The hand pump of a jack needs a barrel for its 12 mm plunger, at 69.3 MPa. 3,000 a year.

Heights count from the floor of the port it goes into.
- **Port:** 15 mm deep, its top 12.5 mm tapped M24 x 1.5. A copper ring, 16.2 x 22 x 2 mm, lies on the floor and must be squeezed tight.
- **Inlet ball:** 6 mm, 3.5 mm off the barrel's axis. It rises from the floor; the barrel has to stop it, with its top at 2 mm. A 5 mm outlet lies 5.5 mm off on the other side and must stay open.
- **Plunger:** its shaft is 43 mm long, with a seal 32 to 36 mm below the head. The head comes down on the barrel's top at 52 mm; the stroke is 15 mm.

Stay inside a 34 mm circle up to 30 mm, and 28 mm above that. Painted outside; damp and grit.

The barrel is 50 mm long on the 2 mm ring. It comes from 27 mm hexagon bar, so the spanner's flats need no milling; they remain as a 9 mm band, 31 mm over the corners. The band stays 5 mm above the port's mouth, so tightening squeezes the copper and nothing else.

The 12 mm bore stops 5 mm short of the foot, and a 5 mm hole leads on. The solid foot round that hole stops the inlet ball, which sits 3.5 mm off the axis and can't enter. Oil reaches the outlet through the gap inside the ring. The bore is 45 mm deep, 2 mm more than the plunger's shaft.

The thinnest pressurised wall is the thread's relief, 21.6 mm across: 131 MPa of hoop stress, which C45 bears easily. The bore is reamed from the plunger's end, where a 13 mm lead-in saves the seal.

The model, in OpenSCAD:

```openscad
// Pump barrel; z = 0 is its foot, 2 mm above the port's floor.

$fn = 96;
EPS = 0.01;

EDGE = 1;
PORT_THREAD = 24;
WAY_D = 5;
POINT = tan(31);  // a drill's point, per mm of radius
PLUNGER_D = 12;
BARREL_D = 22;
BARREL_L = 50;
BARREL_AF = 27;
BARREL_HEX = [18, 27];
BARREL_TIP = 3.5;
BARREL_DEPTH = 45;
BARREL_RELIEF = [21.6, 15, 18];

BARREL = [
    [BARREL_D, 0],
    [BARREL_D, BARREL_TIP],
    [PORT_THREAD, BARREL_TIP + 1],
    [PORT_THREAD, BARREL_RELIEF[1]],
    [BARREL_RELIEF[0], BARREL_RELIEF[1]],
    [BARREL_RELIEF[0], BARREL_RELIEF[2]],
    [BARREL_D, BARREL_RELIEF[2]],
    [BARREL_D, BARREL_L - EDGE],
    [BARREL_D - 2 * EDGE, BARREL_L]
];
BORE_FLOOR = BARREL_L - BARREL_DEPTH;
BARREL_BORE = [
    [0, BORE_FLOOR - PLUNGER_D / 2 * POINT],
    [PLUNGER_D, BORE_FLOOR],
    [PLUNGER_D, BARREL_L - 1.5],
    [PLUNGER_D + 1, BARREL_L],  // lead-in for the seal
    [PLUNGER_D + 1, BARREL_L + EPS]
];

// The solid of a turned outline.
module turned(outline) {
    points = [
        [0, outline[0][1]],
        for (p = outline) if (p[0] > 0) [p[0] / 2, p[1]],
        [0, outline[len(outline) - 1][1]]
    ];
    rotate_extrude() polygon(points);
}

module hexagon() {
    translate([0, 0, BARREL_HEX[0]])
        cylinder(d = BARREL_AF / cos(30), h = BARREL_HEX[1] - BARREL_HEX[0], $fn = 6);
}

module way() {
    translate([0, 0, -EPS])
        cylinder(d = WAY_D, h = BORE_FLOOR + EPS);
}

difference() {
    union() {
        turned(BARREL);
        hexagon();
    }
    turned(BARREL_BORE);
    way();
}
```
